Fixed to a small motor's 1.5 mm shaft, this pinion drives the first wheel of a servo's gear train at up to 19,200 rpm and 3 mN m when stalled. The wheel has 49 teeth of module 0.3 with a profile shift of -0.4, runs 9.0 mm from the shaft's axis, and occupies 0.4 to 1.6 mm below the shaft's tip; the shaft has a straight knurl 1.56 mm over its crests, from 0.3 to 2.3 below the tip, and the pinion has a round space 4.7 mm across to turn in. The wheel is lowered into mesh from the tip's side, in greased, dry surroundings, and 200,000 pinions are needed a year.

The centre distance fixes the tooth count: 2 x 9.0 / 0.3 - 49 = 11. A shift of +0.4 matches the wheel's and thickens the roots of so small a pinion.

The tooth load is only 3 / 1.65 = 1.8 N, so the grip on the shaft and true running at high speed matter more than strength. Brass C360 turns cleanly, hobs well at this module and holds a press fit on the knurl. The blank is drilled 1.5 mm and hobbed on that bore, which keeps the teeth true to the shaft. About 0.64 mm of brass remains between bore and roots.

The pinion is 2.6 mm long, more than the wheel's 1.2 mm face, so that the bore covers the whole knurl. The tooth tips are chamfered 0.25 mm at the end where the wheel arrives, and the bore has a lead-in at the other end for the shaft.

CAD program (CadQuery, mm):

```python
"""Motor pinion. Its end at the shaft's tip is at z = 0, and +z points down the shaft to the motor."""

import math
import cadquery as cq

GAP = 0.2
SMALL_LEAD_IN = 0.15
ROOT_RISE = 0.25
MODULE, PINION, SHIFT, THINNING = 0.3, 11, 0.4, 0  # a fine module, but one that is readily hobbed in brass
PRESSURE_ANGLE = 20
TOOTH_CHAMFER = 0.25  # on the end of each pinion that slides into mesh
PINION_H = 2.6
MOTOR_SHAFT_D = 1.5


def polar(radius, angle):
    return radius * math.cos(angle), radius * math.sin(angle)


def root_radius(module, count, shift):
    return module * (count / 2 - 1.25 + shift)


def tip_radius(module, count, shift):
    return module * (count / 2 + 1 + shift)


def spur_outline(module, count, shift, thinning):
    """Involute teeth with round roots, one of them on +x."""
    pressure = math.radians(PRESSURE_ANGLE)
    base = module * count / 2 * math.cos(pressure)
    tip = tip_radius(module, count, shift)
    root = root_radius(module, count, shift)
    foot = max(base, root + ROOT_RISE * module)

    def half_angle(radius):
        roll = math.acos(base / radius)
        at_pitch = (math.pi / 2 + 2 * shift * math.tan(pressure) - thinning) / count
        return at_pitch + math.tan(pressure) - pressure - math.tan(roll) + roll

    pitch = 2 * math.pi / count
    outline = cq.Workplane("XY").moveTo(*polar(foot, -half_angle(foot)))
    for k in range(count):
        middle = k * pitch
        rising, falling = ([polar(r, middle + side * half_angle(r)) for r in (foot, (foot + tip) / 2, tip)] for side in (-1, 1))
        outline = (
            outline.threePointArc(rising[1], rising[2])
            .lineTo(*falling[2])
            .threePointArc(falling[1], falling[0])
            .threePointArc(polar(root, middle + pitch / 2), polar(foot, middle + pitch - half_angle(foot)))
        )
    return outline.close()


tip = tip_radius(MODULE, PINION, SHIFT)
teeth = spur_outline(MODULE, PINION, SHIFT, THINNING).extrude(PINION_H)
tooth_chamfer = (
    cq.Workplane("XZ")
    .polyline([(tip - TOOTH_CHAMFER, 0), (tip + GAP, 0), (tip + GAP, TOOTH_CHAMFER + GAP)])
    .close()
    .revolve(360, (0, 0), (0, 1))
)

# A bore with a chamfered mouth at the motor's end
radius = MOTOR_SHAFT_D / 2
bore = (
    cq.Workplane("XZ")
    .polyline([
        (0, PINION_H),
        (radius + SMALL_LEAD_IN, PINION_H),
        (radius, PINION_H - SMALL_LEAD_IN),
        (radius, 0),
        (0, 0),
    ])
    .close()
    .revolve(360, (0, 0), (0, 1))
)

result = teeth.cut(tooth_chamfer).cut(bore)
```
